- Job: ties a steel ring to the left chest post of a walking exoskeleton. The chest band is drawn through the ring and folded back.
- Ring: rectangular, of 4 mm wire, for webbing 50 mm wide. One upright bar is for this part; the ring must be free to swing on it, ahead of the post.
- Post: 22 mm thick from side to side and 32 mm deep, with upright edges rounded to 6 mm. Two M4 screws, one 28 mm above the other, pass through it from side to side at mid-depth.
- Pull: 100 N forward.
- The inner side faces the wearer's ribs.
- Two a year.

A single strip of webbing, folded round the ring's bar and screwed to both sides of the post, needs no stitching. The two screws that cross the post clamp both ends.

The strip is 50 mm wide to fill the ring, and 1.5 mm thick, which is soft enough to turn round 4 mm wire. Each layer takes half of 100 N, and with two 4.5 mm holes there are still 41 mm of width: less than 1 MPa.

The bar sits 30 mm ahead of the screws. That leaves 12 mm between wire and post, in which the two layers close from 22 mm apart onto the wire, and the ring can swing. Behind the screws each end runs on for 14 mm, so that the holes can't tear out. The whole strip is about 103 mm long, cut in the flat with sealed edges.

The part in CadQuery (millimetres):

```python
"""Ring loop, folded as it sits on the post. -y is forward and z is up; x = 0 is the middle of the post's thickness.
The origin lies 12 behind the screws and 305 below the lower one."""

import math
import cadquery as cq


def tan(angle):
    return math.tan(math.radians(angle))


CLEAR = {2.5: 2.9, 3: 3.4, 4: 4.5, 5: 5.5, 6: 6.6}
STRUT_Y = -12
HEAD_T = 22
HEAD_SCREWS = (305, 333)
WEB_T = 1.5
RING_WIRE = 4
RING_HOOK = (RING_WIRE + WEB_T) / 2
CHEST_Z = (294, 344)
CHEST_RING_Y = -42

LOOP_X = HEAD_T / 2 + WEB_T / 2
LOOP_END = 2
HEIGHT = CHEST_Z[1] - CHEST_Z[0]

# The 45 degree bends: from corner to tangent point, along the straight and along each axis of the slope
SHOULDER = 6 * tan(45 / 2)
NECK = 4 * tan(45 / 2)
SHOULDER_XY = SHOULDER * math.sqrt(0.5)
NECK_XY = NECK * math.sqrt(0.5)

# The middle of the band, closed behind its ends
middle = (
    cq.Workplane("XY", origin=(0, 0, CHEST_Z[0]))
    .moveTo(-LOOP_X, LOOP_END + WEB_T)
    .lineTo(-LOOP_X, -27 + SHOULDER)
    .tangentArcPoint((-LOOP_X + SHOULDER_XY, -27 - SHOULDER_XY), relative=False)
    .lineTo(-RING_HOOK - NECK_XY, -36 + NECK_XY)
    .tangentArcPoint((-RING_HOOK, -36 - NECK), relative=False)
    .lineTo(-RING_HOOK, CHEST_RING_Y)
    .threePointArc((0, CHEST_RING_Y - RING_HOOK), (RING_HOOK, CHEST_RING_Y))
    .lineTo(RING_HOOK, -36 - NECK)
    .tangentArcPoint((RING_HOOK + NECK_XY, -36 + NECK_XY), relative=False)
    .lineTo(LOOP_X - SHOULDER_XY, -27 - SHOULDER_XY)
    .tangentArcPoint((LOOP_X, -27 + SHOULDER), relative=False)
    .lineTo(LOOP_X, LOOP_END + WEB_T)
    .close()
    .val()
)


def filled(offset):
    """The solid inside the middle line, grown by an offset."""
    return (
        cq.Workplane("XY", origin=(0, 0, CHEST_Z[0]))
        .add(middle)
        .toPending()
        .offset2D(offset)
        .extrude(HEIGHT)
    )


back = cq.Workplane("XY", origin=(0, LOOP_END, CHEST_Z[0] - 1)).box(
    4 * LOOP_X, 10, HEIGHT + 2, centered=(True, False, False)
)

head_holes = (
    cq.Workplane("YZ")
    .pushPoints([(STRUT_Y, z) for z in HEAD_SCREWS])
    .circle(CLEAR[4] / 2)
    .extrude(HEAD_T, both=True)
)

result = filled(WEB_T / 2).cut(filled(-WEB_T / 2)).cut(back).cut(head_holes)
```
